A drone's outer arm folds down by 90 degrees, and this is the moving half of its hinge. The datum is the arm's axis in the stop plane. The fixed half offers a fork 43 mm wide inside, an M5 pivot bolt across it 7 mm outboard and 22 below, and a stop face from the axis up to 22 mm that leans 1 degree inboard toward its top. Outboard, the part holds a 26 mm tube that has a 3.1 mm hole in its top, 46 mm out. The rotor lifts with up to 120 N, 490 mm out. A sprung leaf lies 22 mm above the axis, with two pockets 2 mm deep, from 1 mm inboard to 4.5 outboard and 7.8 to 16.2 mm to each side, to hold the arm up when parked. Folded, the arm must stop on two prongs 3 mm inboard, 7 to 11.5 mm to each side and down to 49 mm. A 9 mm cable loom bends through the hinge. 6,000 a year.

So many features on one piece, 6,000 times a year, call for a moulding; glass-filled nylon bears the load.

Thrust gives 120 N x 0.483 m = 58 N m about the pivot. A 42.6 mm wide plate takes it on the stop face. With the pressure centred some 33 mm above the pivot, the bolt pulls with 1.8 kN on two ears, each about 5.5 mm thick there: 32 MPa.

The tube sits 57.5 mm deep in the bore. The bore is moulded with draft and then sized, because a tapered seat would let the tube rock. A slit below, with an M3 cross bolt, clamps it. A screw through the top boss enters the tube's hole, so it can't pull out or turn.

Two teeth on top catch the leaf. Their ramped inner sides lift it as the arm rises. Two toes below meet the prongs at 90 degrees. The passage for the loom is 23 mm wide, and flares to 26 at the mouth, where the loom bends.

The model, in FreeCAD:

```python
"""Hinge sleeve. It is moulded with draft in its bore, and bored and countersunk afterwards."""

import FreeCAD as App
import Part
from FreeCAD import Vector
from math import radians, tan

DRAFT, CORE_DRAFT, LEAD_IN = 1, 0.55, 0.7
SPLIT = 0.3  # height at which the leaning stop face crosses the stop plane
CLEAR = {3: 3.4, 4: 4.5, 5: 5.5, 6: 6.6}
STIFF_PILOT = 2.4
PIVOT_X, PIVOT_Z, PIVOT_D = 7, -22, 5.2
HEAD_TOP = 22
FLANGE_T = 4.5
SLEEVE_WAY = 23
SLEEVE_MOUTH = 26
SLEEVE_D, SLEEVE_L, SLEEVE_W, SLEEVE_TOP = 33, 62, 21.3, 21
SLEEVE_PIN_X, SLEEVE_PIN_Z = 46, 21.5
LUG_X, LUG_Z, LUG_W = 56, -21.5, 5.5
TOE_Z, TOE_Y = -32, (7, 11)
TOOTH_X, TOOTH_Y, TOOTH_H, TOOTH_WEDGE = 4.1, (8.5, 15.5), 1.8, 3  # the wedge, in degrees, is well under the angle of friction
EAR_T, EAR_POCKET_X, EAR_POCKET_D, EAR_POCKET_DEPTH = 6, 6.5, 9, 3.5
TUBE_D = 26


def slope(angle):
    return tan(radians(angle))


def polygon(points):
    return Part.Face(Part.makePolygon([*points, points[0]]))


def drafted(a, b, z, low, high, draft=DRAFT):
    """An outline from a to b at height z, narrowing by the draft down to low and up to high."""
    down, up = (z - low) * slope(draft), (high - z) * slope(draft)
    return [(a + down, low), (b - down, low), (b, z), (b - up, high), (a + up, high), (a, z)]


def boss(x, y, d, z, end, draft=DRAFT):
    low, high = sorted((z, end))
    r_low, r_high = [d / 2 - abs(h - z) * slope(draft) for h in (low, high)]
    return Part.makeCone(r_low, r_high, high - low, Vector(x, y, low))


def cored(x, y, d, mouth, end):
    """A moulded hole; d is its size at the mouth."""
    return boss(x, y, d, mouth, end, draft=CORE_DRAFT)


def rod(a, b, d):
    way = Vector(*b) - Vector(*a)
    return Part.makeCylinder(d / 2, way.Length, Vector(*a), way)


def barrel(x0, x1, d):
    """A cylinder along X, with ends drafted both ways from its axis."""
    ends = polygon([Vector(x, -d, z) for x, z in drafted(x0, x1, 0, -d, d)])
    return rod((x0 - 1, 0, 0), (x1 + 1, 0, 0), d).common(ends.extrude(Vector(0, 2 * d, 0)))


def rib(points, y0, y1, z=0, r=0, draft=DRAFT):
    """A side profile of (x, z) between y0 and y1, whose flanks are drafted both ways from height z. r rounds its lowest corners."""
    y0, y1 = sorted((y0, y1))
    heights = [h for _, h in points]
    side = polygon([Vector(x, -100, h) for x, h in points]).extrude(Vector(0, 200, 0))
    if r:
        corners = [e for e in side.Edges if e.Length > 199 and abs(e.CenterOfMass.z - min(heights)) < 1e-4]
        side = side.makeFillet(r, corners)
    flanks = drafted(y0, y1, z, min(*heights, z) - 1, max(*heights, z) + 1, draft)
    return side.common(polygon([Vector(-200, y, h) for y, h in flanks]).extrude(Vector(400, 0, 0)))


def stop_x(z):
    return -(z - SPLIT) * slope(DRAFT)


def pivot_hole():
    return rod((PIVOT_X, -30, PIVOT_Z), (PIVOT_X, 30, PIVOT_Z), PIVOT_D)


def sleeve_bore():
    """The stepped bore along X, from the mouth to the lead-in; its shoulder has the cone of a drill's point."""
    way, tube = SLEEVE_WAY / 2, TUBE_D / 2
    profile = [
        (-1, 0),
        (-1, SLEEVE_MOUTH / 2 + 1),  # the loom bends over this flare as the arm folds
        ((SLEEVE_MOUTH - SLEEVE_WAY) / 2, way),
        (FLANGE_T - (tube - way) * slope(31), way),
        (FLANGE_T, tube),
        (SLEEVE_L - LEAD_IN, tube),
        (SLEEVE_L, tube + LEAD_IN),
        (SLEEVE_L + 1, tube + LEAD_IN),
        (SLEEVE_L + 1, 0),
    ]
    return polygon([Vector(x, 0, -r) for x, r in profile]).revolve(Vector(0, 0, 0), Vector(1, 0, 0), 360)


def ear_pocket(side):  # cores out the place where an ear meets the sleeve
    depth = EAR_POCKET_DEPTH + 10
    r = EAR_POCKET_D / 2
    return Part.makeCone(r, r + depth * slope(DRAFT), depth, Vector(EAR_POCKET_X, side * (SLEEVE_W - EAR_POCKET_DEPTH), 0), Vector(0, side, 0))


def sleeve_slot():
    x0, x1, low, high = 34, SLEEVE_L + 2, -28, -10
    return rib([(x0, low), (x1, low), (x1, high), (x0 + (high - low) * slope(DRAFT), high)], -1.1, 1.1, low)


solids = [
    rib([(stop_x(SLEEVE_TOP), SLEEVE_TOP), (stop_x(-17), -17), (FLANGE_T - 0.3, -17), (FLANGE_T, 0), (FLANGE_T - 0.4, SLEEVE_TOP)], -SLEEVE_W, SLEEVE_W, draft=0.6),
]
for side in (1, -1):
    solids.append(rib([(stop_x(0), 0), (stop_x(-29), -29), (13.8, -29), (14.3, 0), (2, SLEEVE_TOP - 1)], side * (SLEEVE_W - EAR_T), side * SLEEVE_W, r=6.3, draft=0.6))
    solids.append(rib([(10.4, -3), (10.6, -18), (13.7, -18), (14.1, -3)], side * 3, side * (SLEEVE_W - EAR_T + 1), -3))  # ties the ear to the sleeve
    solids.append(rib([(12, 0), (12, -23), (13.6, -23), (27, -8), (27.2, 0)], side * 13.6, side * 16.6))  # gusset
    crest = HEAD_TOP + TOOTH_H  # a tooth that catches the leaf
    wedge = [(TOOTH_X + (HEAD_TOP - z) * slope(TOOTH_WEDGE), z) for z in (SLEEVE_TOP - 1, crest)]
    solids.append(rib([(0, SLEEVE_TOP - 1), *wedge, (TOOTH_X - 0.9, crest), (0.02, SLEEVE_TOP)], side * TOOTH_Y[0], side * TOOTH_Y[1], SLEEVE_TOP - 1))
    solids.append(rib([(2, 13), (SLEEVE_PIN_X, 13), (SLEEVE_PIN_X - 2, 16.5), (FLANGE_T, SLEEVE_TOP), (2.5, SLEEVE_TOP)], side * 3.7, side * 8.2, 13))
    solids.append(rib([(22, -11), (27, TOE_Z), (31.5, TOE_Z), (32, -11)], side * TOE_Y[0], side * TOE_Y[1], -11))
solids.append(rib([(LUG_X - 6, -13), (LUG_X - 5, -26), (LUG_X + 5, -26), (LUG_X + 5.5, -13)], -LUG_W, LUG_W, LUG_Z + 7, r=4, draft=0.6))
solids.append(boss(SLEEVE_PIN_X, 0, 7, 13, SLEEVE_PIN_Z))

sleeve = barrel(2, SLEEVE_L, SLEEVE_D)
for solid in solids:
    sleeve = sleeve.fuse(solid)

holes = [
    sleeve_bore(),
    sleeve_slot(),
    cored(SLEEVE_PIN_X, 0, STIFF_PILOT, SLEEVE_PIN_Z, 10),
    pivot_hole(),
    rod((LUG_X, -10, LUG_Z), (LUG_X, 10, LUG_Z), CLEAR[3]),
    ear_pocket(1),
    ear_pocket(-1),
]
for hole in holes:
    sleeve = sleeve.cut(hole)

result = sleeve.removeSplitter()
Part.show(result)
```
